- Turns the stroke of an air piston into equal travel of three gripper jaws, both ways. Datum: floor of the working space above the piston's dividing wall, part at its lowest.
- Below: the piston's socket, 12 H7 and 3 deep, floor at -20; an M5 bolt reaches 8.7 beyond that floor. The wall between has a 12.3 hole with a 12 x 2 O-ring.
- Around: a six-sided pocket, 26 across flats; three walls, midway between the jaws, are free to guide on. The other three open into the jaws' guides, 10.4 wide down to the floor.
- Jaws at 120°: T-slots 7.6 x 3.05 with a 3.8 opening between lips 2.8 thick, leaning 40° from the axis, outward towards the bottom. The slot's outer floor is at radius 19.5 at height 8.3.
- Roof at 20.7; stroke 12.
- With one jaw blocked: 1,005 N up or 915 N down on one slot, 460 N on a pocket wall, 840 N sideways on the piston's guide ring at -23.
- Compressed air, perhaps damp, round the lower end.
- 500 a year.

This part slides under load at one end and stands in damp air at the other, so it's 420 stainless, hardened to 52 HRC. A blank is turned with its rod, milled to a three-armed star, and each arm gets its hook on an angle plate. Rod, shoes and hook faces are ground last.

The rod is 11.96 mm to fit the socket. Its root bends under 840 N × 23.5 mm, which over 168 mm³ is 117 MPa.

The star is 7.8 mm high, so it ends 0.4 mm below the roof after its stroke. Between the arms, three shoes at radius 12.95 run on the pocket walls with 0.05 mm of gap. Each is about 8 mm wide and bears 8 MPa at 460 N; together they clock the star to within 0.7° as it goes in. After that the hooks, with 0.2 mm at each side, hold it closer.

The hooks are 7.2 mm wide and 3 mm thick on 3.4 mm necks, with 0.025 mm of play at each working face. A small vee under each arm leads the hook onto the jaw's lips at assembly.

CAD program (build123d, mm):

```python
"""Wedge. The origin is the root of the rod, 0.5 above the brief's datum."""

from math import cos, radians, sin, tan
from build123d import *

small_edge = 0.3
jaw_angles = (90, 210, 330)
guide_w = 10.4
lead_w = 0.4
short_lead_h = 0.7
pocket_w = 26
cap_top = 10
piston_h = 11.5
socket_d, socket_depth = 12, 3  # H7, pilots the rod
bolt_d = 5
bolt_clear_d = 5.3
bolt_thread_depth, bolt_drill_d, bolt_drill_depth = 10, 4.2, 12.5
ramp_angle = 40  # from the axis
wedge_h, wedge_z, arm_r, tip_chamfer = 7.8, 39, 25, 0.8
hub_r, hub_fillet = 10, 4.5
shoe_r = pocket_w / 2 - 0.05  # three ground shoes between the arms run on the pocket's walls
rod_d, rod_fillet = socket_d - 0.04, 0.8
hook_r, hook_w, hook_t, neck_w, lip_t = 19.5, 7.2, 3, 3.4, 2.8
hook_clear = 0.2
heel_r, heel_h, heel_angle = 22.7, 0.8, 120  # a vee under each arm leads the pulling faces onto the lips
drill_point = 140
socket_z = piston_h - socket_depth
rod_l = wedge_z - cap_top - socket_z
hook_groove_w = lip_t + 2 * hook_clear
heel_w = heel_h * tan(radians(heel_angle / 2))
OUTWARD = (Align.MIN, Align.CENTER)


def ramp_plane(x, z):
    """A hook's pushing face: its x runs down the ramp, its z points into the jaw."""
    lean = radians(ramp_angle)
    return Plane((x, 0, z), x_dir=(sin(lean), 0, -cos(lean)), z_dir=(cos(lean), 0, sin(lean)))


def across(face):
    """The plane for a section that runs along a face's x; its y is the face's normal."""
    return Plane(face.origin, x_dir=face.y_dir, z_dir=face.x_dir)


wedge_ramp = ramp_plane(hook_r, wedge_h)


def point_h(d):
    """Height of a drill's point."""
    return d / 2 / tan(radians(drill_point / 2))


def blind_hole(drill_d, depth, thread=None, thread_depth=None, mouth_d=None, flat=False):
    """A drilled hole down from z = 0, with its point or flat floor, its thread and its countersink."""
    r = (thread or drill_d) / 2
    outline = [(0, 0), (mouth_d / 2, 0), (r, r - mouth_d / 2)] if mouth_d else [(0, 0), (r, 0)]
    if thread:
        outline += [(r, -thread_depth), (drill_d / 2, -thread_depth)]
    outline += [(drill_d / 2, -depth), (0, -depth - (0 if flat else point_h(drill_d)))]
    with BuildPart() as hole:
        with BuildSketch(Plane.XZ):
            Polygon(*reversed(outline), align=None)
        revolve(axis=Axis.Z)
    return hole.part


rod_outline = [(rod_d / 2 - lead_w, -rod_l), (rod_d / 2, short_lead_h - rod_l), (rod_d / 2, 0)]

bolt_hole = blind_hole(bolt_drill_d, bolt_drill_depth, bolt_d, bolt_thread_depth, bolt_clear_d)
with BuildPart() as wedge:
    # Hub with three shoes, and three arms with tapered tips; chamfered all round
    with BuildSketch() as star:
        RegularPolygon(shoe_r, 3, major_radius=False)
        RegularPolygon(hub_r, 3, major_radius=False, rotation=180, mode=Mode.INTERSECT)
        with PolarLocations(0, 3):
            Rectangle(arm_r, hook_w, align=OUTWARD)
        chamfer(star.vertices().sort_by_distance((0, 0, 0))[-6:], tip_chamfer)
        fillet(star.vertices().sort_by_distance((0, 0, 0))[:6], hub_fillet)
    extrude(amount=wedge_h)
    chamfer(wedge.faces().filter_by(Plane.XY).edges(), small_edge)

    # A ramp on each arm, and a groove in each flank that leaves the chamfered T-hook
    for angle in jaw_angles:
        with BuildSketch(Rot(0, 0, angle - jaw_angles[0]) * across(wedge_ramp).location):
            Rectangle(guide_w, wedge_h, align=(Align.CENTER, Align.MIN))
            with Locations((0, -hook_t)), GridLocations(neck_w + hook_w, 0, 2, 1):
                Rectangle(hook_w, hook_groove_w, align=(Align.CENTER, Align.MAX))
            with Locations((0, -hook_t / 2)), GridLocations(hook_w, hook_t, 2, 2):
                RegularPolygon(small_edge, 4)
        extrude(amount=2 * wedge_h, both=True, mode=Mode.SUBTRACT)

    # Lead-in at the heel of each hook
    for angle in jaw_angles:
        with BuildSketch(Plane.XZ.rotated((0, 0, angle - jaw_angles[0]))):
            Polygon((heel_r, 0), (heel_r - heel_w, heel_h), (heel_r - 2 * heel_w, 0), align=None)
        extrude(amount=hook_w, both=True, mode=Mode.SUBTRACT)

    # Rod, tapped blind for the piston bolt
    with BuildSketch(Plane.XZ):
        Polygon((0, -rod_l), *rod_outline, (0, 0), align=None)
    revolve(axis=Axis.Z)
    fillet(wedge.edges().filter_by(GeomType.CIRCLE).sort_by_distance((0, 0, 0))[0], rod_fillet)
    with Locations((0, 0, -rod_l)):
        add(bolt_hole, rotation=(180, 0, 0), mode=Mode.SUBTRACT)

result = wedge.part
```
